This rocker swings a toy lizard's two front legs 14.5 degrees each way, four times a second, and turns its head. Origin on the pivot axis at floor level; x left, y to the tail, z up, mm.

- Pivot: a fixed ABS post, 4.6 across at z = 3.5, tapering to 4.25 at z = 17.7, where a 9 mm flange caps it. It rises from a seat 6.6 across at z = 3.5, in a well 8.2 wide whose rim is at z = 10.
- Drive: a bar with a 3.6 slot at x = 8 and a link with a 3.6 hole at x = −8, both lying from z = 17.7 to 18.9. Each may bring 20 N along y when a leg is held. Neither may lift off.
- Legs: soft sockets 5.35 by 3.15, long side along x, centred at x = ±8.8, from z = 10.5 to 15.2. A fixed ledge at z = 10, out to x = ±9.5, runs under them.
- Head: a fork with a 3.4 slot along y, z = 10.1 to 14.7, to be driven 6 ahead of the pivot.

100,000 a year.

One ABS moulding carries all four jobs, so no play adds up between them. A long hub, from z = 3.6 to 17.6, steadies the yoke against loads that act above its top. Its tapered bore follows the post with 0.2 mm of play.

Two arms, 5.6 mm wide and 2.4 mm thick, reach out to the legs. When the right leg is held, nearly all of the bar's 20 N × 8 mm passes the root of that leg's arm. Over 2.4 × 5.6²/6 mm³ this gives at most 13 MPa, about a third of what ABS yields at. On top stand 3.4 mm pins, 1.4 mm high against the 1.2 mm of bar and link, so a flanged screw in each pin holds them without clamping.

Below the arms hang flat keys of 5.6 by 3.4 mm. They are 0.25 mm larger than the soft sockets and grip them, and being flat they cannot turn. If a leg is pulled down, the ledge stops it after 0.5 mm, still on its key. A shorter arm carries the head's pin, which reaches 3.3 mm into its fork. All features point up or down, so the mould needs no slides.

The model, in build123d:

```python
"""Shoulder yoke."""

import math
from build123d import *

SIDES = (1, -1)  # left, right
DRAFT = 1.0
SLOPE = math.tan(math.radians(DRAFT))
FINE = 0.7 * SLOPE  # draft of the hub, the head's pin and the bores
PLAY = 0.2  # across a moulded pivot
FLOAT = 0.1  # at each end of a pivot
PILOT_D = 1.4
POST_D, POST_SEAT_Z, HUB_D = 4.6, 3.5, 7.2
LEVER = 8
NECK_LEVER = 6
PIN_D, NECK_PIN_D, NECK_PIN_Z = 3.4, 3.2, 11.4
YOKE_Z0, YOKE_Z1, YOKE_W = 15.2, 17.6, 5.6
LINK_T = 1.2
LINK_Z = YOKE_Z1 + FLOAT
PIN_TOP = LINK_Z + LINK_T + FLOAT
YOKE_POST = (POST_D, POST_SEAT_Z, LINK_Z)
KEY_Z = 10.5
KEY_W = 3.4
KEY_L = 5.6
KEY_AT = 8.8


def peg(x, y, z0, z1, d, slope=SLOPE):
    """A boss or a core pin from its root at z0 to its tip at z1, d across at the tip."""
    foot, length = Plane((x, y, z0), z_dir=(0, 0, z1 - z0)), abs(z1 - z0)
    return Solid.make_cone(d / 2 + slope * length, d / 2, length, foot) if slope else Solid.make_cylinder(d / 2, length, foot)


def rod(x, y, z0, z1, d):
    return peg(x, y, z0, z1, d, 0)


def lead_in(x, y, z, way, d, size=0.25):
    """The chamfer at the mouth of a hole that runs from z up (way 1) or down (-1)."""
    return peg(x, y, z, z + way * (size + 0.05), d - 0.1, 1)


def cut(*tools):
    """Takes these solids from the piece that is being built."""
    add(list(tools), mode=Mode.SUBTRACT)


def pilot(x, y, z, depth):
    """Cuts a screw's pilot hole from z, upward for a positive depth."""
    cut(peg(x, y, z, z + depth, PILOT_D - 2 * FINE * abs(depth), FINE), lead_in(x, y, z, math.copysign(1, depth), PILOT_D, 0.2))


def key_block(turn, z0, z1, grow=0.0):
    """The flat key under an arm; it narrows from z0 to z1."""
    with BuildPart() as key:
        with BuildSketch(Plane.XY.offset(z0)):
            with PolarLocations(KEY_AT, 1, turn):
                SlotOverall(KEY_L + grow, KEY_W + grow)
        extrude(amount=z1 - z0, taper=0.7 * DRAFT)
    return key.part


def post(y, d, seat, top, grow=0.0):
    """A pivot post, d across at its seat, or the bore that runs on it."""
    return peg(0, y, seat, top, d + grow - 2 * FINE * (top - seat), FINE)


pins = SIDES
keys = (0, 180)
neck = True

reach = KEY_AT + 0.9  # the middle of an arm's round end
with BuildPart() as part:
    with BuildSketch(Plane.XY.offset(YOKE_Z1)):
        SlotCenterPoint((0, 0), (reach, 0), YOKE_W)
    extrude(amount=YOKE_Z0 - YOKE_Z1, taper=DRAFT)
    end, width = (-NECK_LEVER, NECK_PIN_D + 1.2) if neck else (reach, YOKE_W - 0.2)
    with BuildSketch(Plane.XY.offset(YOKE_Z1)):
        SlotCenterPoint((0, end / 2), (0, end), width)
    extrude(amount=YOKE_Z0 - YOKE_Z1, taper=DRAFT)
    add(peg(0, 0, YOKE_Z1, YOKE_Z0, HUB_D + 0.2))
    add(peg(0, 0, YOKE_Z0, POST_SEAT_Z + FLOAT, HUB_D - 0.2, FINE))
    for turn in keys:
        add(key_block(turn, YOKE_Z0, KEY_Z))
    chamfer([e for e in part.edges() if abs(e.center().Z - KEY_Z) < 0.01 and e.bounding_box().size.Z < 0.01], 0.4)
    for side in pins:
        add(rod(side * LEVER, 0, YOKE_Z1, PIN_TOP, PIN_D))
        pilot(side * LEVER, 0, PIN_TOP, -7)
    if neck:
        add(peg(0, -NECK_LEVER, YOKE_Z0, NECK_PIN_Z, NECK_PIN_D - 0.05, FINE))
    cut(post(0, *YOKE_POST, PLAY), lead_in(0, 0, POST_SEAT_Z + FLOAT, 1, POST_D + PLAY))

result = part.part
```
